Below the floor plate of a robot's head, a shell has to close the head down to the neck.
- The head nods 15 degrees each way about a level axis. All heights are from it. The neck shaft also turns the head, 60 degrees each way.
- The floor plate's underside is 72 mm below the axis and 295 mm wide there; the shell is joined to it for good.
- A fixed collar, 147 mm across, surrounds the neck. Its upper mouth is hollowed to a sphere of 163 mm radius about the same axis. The gap to it must stay under 5 mm at every nod.
- An upright neck shaft, 28 mm in diameter, passes through the shell. Its 44 mm flange must go through when the head is fitted.
- Another part covers the shaft's opening from inside, up to 64 mm wide and 200 mm long. It does not nod, and lies 1 mm under the shell.
- It is seen and touched by visitors. 100 a year.

Only a sphere about the nodding axis keeps an even gap, so the outside has a radius of 160 mm, 3 mm inside the collar's. Cut off just under the floor plate, it is a bowl 88 mm deep and 286 mm across, which leaves the plate a rim to bond to.

This bowl suits vacuum forming well. Even at its upper edge the wall leans 27 degrees, so it lifts off the tool freely. I use 2.5 mm flame-retardant ABS, routed and painted.

The shaft needs a slot. Its width is 48 mm, for the 44 mm flange. Its half length is 60 mm, which is 22 degrees on the sphere. At full nod the slot's end comes back to 7 degrees, about 19.5 mm from the middle, and clears the shaft's 14 mm radius by 5.5 mm. The ends are rounded so that no crack starts in a corner.

The slot's other end then swings out to 37 degrees, past the collar's mouth at about 27 degrees. There a bare collar would face the inner cover across 3 + 2.5 + 1 = 6.5 mm, which misses the 5 mm limit by 1.5 mm. So I ask the collar's designer for a ring of felt, 2 mm thick and 10 mm wide, glued into the hollow all round its mouth. It leaves 4.5 mm to the cover and 1 mm to the shell, and is soft on the paint if they touch.

The model, in CadQuery:

```python
"""Chin. z counts up from the ground the robot stands on; the nodding axis lies along x at z = PITCH_Z."""

import cadquery as cq

THIN_WALL = 2.5
PITCH_Z, CHIN_R, VISOR_Z, CHIN_SLOT = 1254, 160, 1187, (48, 120)  # the chin is a sphere about the nodding axis
PLATE = 5
HEAD_PLATE_Z = VISOR_Z - PLATE
UP = (0, 0, 1)


def ball(inset):
    nodding = cq.Plane(origin=(0, 0, PITCH_Z), xDir=UP, normal=(1, 0, 0))
    return cq.Workplane(nodding).sphere(CHIN_R - inset)


def chin_slot():
    return (
        cq.Workplane("XY")
        .rect(*CHIN_SLOT)
        .extrude(PITCH_Z)
        .edges("|Z")
        .fillet(CHIN_SLOT[0] / 2 - 1)
    )


below_head_plate = cq.Workplane("XY").box(1200, 1200, HEAD_PLATE_Z - 0.05, centered=(True, True, False))

chin = (
    ball(0)
    .intersect(below_head_plate)
    .cut(ball(THIN_WALL))
    .cut(chin_slot())
)

result = chin
```
